A rover's suspension arms swing on small hinges, and this is the half that stays on the flat mounting plate, 8 mm thick and of plastic. It holds the pivot's axis 36 mm off the plate and parallel to it. The pivot is a fixed sleeve of 7.9 mm diameter on which this half turns, with 3.3 mm between the sleeve's flange and the screw head that retains it. The plate has two 4.2 mm holes, 12 and 25 mm back from the hinge half's outer side face. The arm pulls with 200 N straight off the plate and 135 N across it, and a bump doubles both. Wet grit gets everywhere. The yearly need is 144.

The pull off the plate bends the foot between its upright cheek and the first screw, and the load across the plate twists it there. The two together set the thickness and the steel.

In 2.5 mm S700MC the lever is 10.75 mm and the section at the screw hole 20.6 mm³. A load of 200 N gives 104 MPa, and a bump 209 MPa, against a yield of 700. The twist comes on top. In a bump, 270 N at a height of 36 mm is 9.7 N m, which puts 256 MPa of shear on the same section, a strip of 19.8 by 2.5 mm. With the bending that makes an equivalent stress of 490 MPa, which leaves 43% in hand. S355MC would be 38% over its yield, and S500MC would have only 2% in hand. Sheet of 2 mm would reach 758 MPa, too much even for S700MC. So strong a steel needs a wide fold, hence the inside radius of 4 mm. The fold ends 6.5 mm from the cheek's outer face, clear of the first screw's nut. The plate under the foot's edges changes how the twist is shared, which a load test must settle.

The leaf is an angle, laser-cut and folded over a 4 mm inside radius. The foot is 32 mm long and 24 mm wide. The cheek ends in a 12 mm radius round the 8 mm bore, which leaves 8 mm of steel round its end. The bore is reamed after folding, so its height doesn't depend on the fold.

Both screw holes are 4.2 mm, snug on M4, because they locate the hinge. Four 4 mm holes in the cheek save a gram. Zinc plating keeps rust off.

The part in OpenSCAD (millimetres):

```openscad
// Fixed leaf.

$fn = 96;
eps = 0.01;

SNUG = 4.2;  // for the M4 screws that locate a hinge leaf
// cold-forming sheet, S700MC to EN 10149-2
LEAF_T = 2.5;
LEAF_W = 24;
LEAF_FOOT = 32;
LEAF_BEND_R = 4;
FIXED_LEAF_H = 36;
LEAF_SCREWS = [12, 25];  // from the cheek's outer face; drawn to 0.8 N m, which is 10 MPa under their washers
FIXED_LEAF_HOLES = [for (down = [10, 20], x = [-5, 5]) [x, down]];  // the perforation of the cheeks, under the pivot
LEAF_HOLE_D = 4;
SLEEVE_D = 8;

function arc(centre, r, from, to, steps = 24) =
    [for (i = [0 : steps])
        let (a = from + (to - from) * i / steps)
        centre + r * [cos(a), sin(a)]];

// A folded steel angle: the foot lies on z = 0 and points to -y, the cheek's outer face is y = 0.
module angle(foot, height, width, screws) {
    outer_r = LEAF_BEND_R + LEAF_T;
    bend = [-outer_r, outer_r];

    difference() {
        rotate([90, 0, 90])
            linear_extrude(width, center = true)
                polygon(concat(
                    [[-foot, 0]],
                    arc(bend, outer_r, 270, 360),
                    [[0, height], [-LEAF_T, height]],
                    arc(bend, LEAF_BEND_R, 360, 270),
                    [[-foot, LEAF_T]]
                ));
        for (back = screws)
            translate([0, -back, -eps])
                cylinder(d = SNUG, h = LEAF_T + 2 * eps);
    }
}

height = FIXED_LEAF_H;
bore = SLEEVE_D;
perforation = FIXED_LEAF_HOLES;

difference() {
    union() {
        angle(LEAF_FOOT, height, LEAF_W, LEAF_SCREWS);
        translate([0, 0, height])
            rotate([90, 0, 0])
                cylinder(d = LEAF_W, h = LEAF_T);
    }
    translate([0, eps, 0])
        rotate([90, 0, 0])
            linear_extrude(LEAF_T + 2 * eps) {
                translate([0, height])
                    circle(d = bore);
                for (p = perforation)
                    translate([p[0], height - p[1]])
                        circle(d = LEAF_HOLE_D);
            }
}
```
